- The upright pivot of a mower's front caster. It swivels freely, and drops 8 mm when the nose is lifted, which a sensor must notice.
- Datum: the top of the caster fork's crown, a stainless plate 2.5 mm thick with an 8.15 mm hole. Heights run upward.
- Two plain bushes with 10.3 mm bores guide it. The lower one begins at 3 mm and bears the nose's weight; the upper one ends at 39 mm.
- A standard clip, 1 mm thick for an 8 mm groove, limits the drop on the upper bush.
- A magnet, 5 mm across and 3 mm high, must face a sensor above a closed plastic ceiling at 53 mm.
- Worst load: the roller meets a kerb with 127 N, 42 mm below the datum.
- Wet grass and grit.
- 8,000 a year.

A stepped round pin at 8,000 a year suits cold heading: two blows form the blank, with little waste. The clip's groove is an undercut, and is turned afterwards. Stainless 304 resists wet grass and welds to the fork.

The shank is 10 mm, free to turn and slide in the bushes. A collar, 15 mm across and 3 mm high, fills the space between fork and lower bush and carries the nose. Below it an 8 mm spigot fills the plate's hole and ends level with its underside, ready for welding.

At the kerb the shank bends just above the collar: 127 × 45 = 5.7 N m on 98 mm³, or 58 MPa. The spigot alone would see 106 MPa, still well below yield.

The clip's groove begins at 47 mm, exactly 8 mm above the upper bush. The stem ends at 52 mm, 1 mm under the ceiling. A pocket in its end takes the magnet flush, as near to the sensor as it can be.

CAD program (CadQuery, mm):

```python
"""Caster stem. z runs up from the lawn; the datum, the top of the fork's crown, lies at z = 77."""

import cadquery as cq

CASTER_DROP = 8
FORK_THICK = 2.5
FORK_TOP = 77
STEM_D, STEM_SPIGOT, STEM_COLLAR, STEM_TOP = 10, 8, 3, 129
CLIP_GROOVE, CLIP_GROOVE_WIDTH = 8, 1.05  # for a DIN 6799 clip
MAGNET = (5, 3)
BUSH_FLANGE = 2
SOCKET_TOP = 114

CLIP_Z = SOCKET_TOP + BUSH_FLANGE + CASTER_DROP


def stem_profile():
    """(r, z) of the caster's stem from its foot up."""
    r, foot, collar = STEM_D / 2, FORK_TOP - FORK_THICK, FORK_TOP + STEM_COLLAR
    groove = [(r, CLIP_Z), (CLIP_GROOVE / 2, CLIP_Z), (CLIP_GROOVE / 2, CLIP_Z + CLIP_GROOVE_WIDTH), (r, CLIP_Z + CLIP_GROOVE_WIDTH)]
    return [(0, foot), (STEM_SPIGOT / 2, foot), (STEM_SPIGOT / 2, FORK_TOP), (r + 2.5, FORK_TOP), (r + 2.5, collar), (r, collar), *groove,
            (r, STEM_TOP - 0.4), (r - 0.4, STEM_TOP), (MAGNET[0] / 2 + 0.05, STEM_TOP), (MAGNET[0] / 2 + 0.05, STEM_TOP - MAGNET[1]), (0, STEM_TOP - MAGNET[1])]


stem = cq.Workplane("XZ").polyline(stem_profile()).close().revolve(360, (0, 0), (0, 1))

result = stem
```
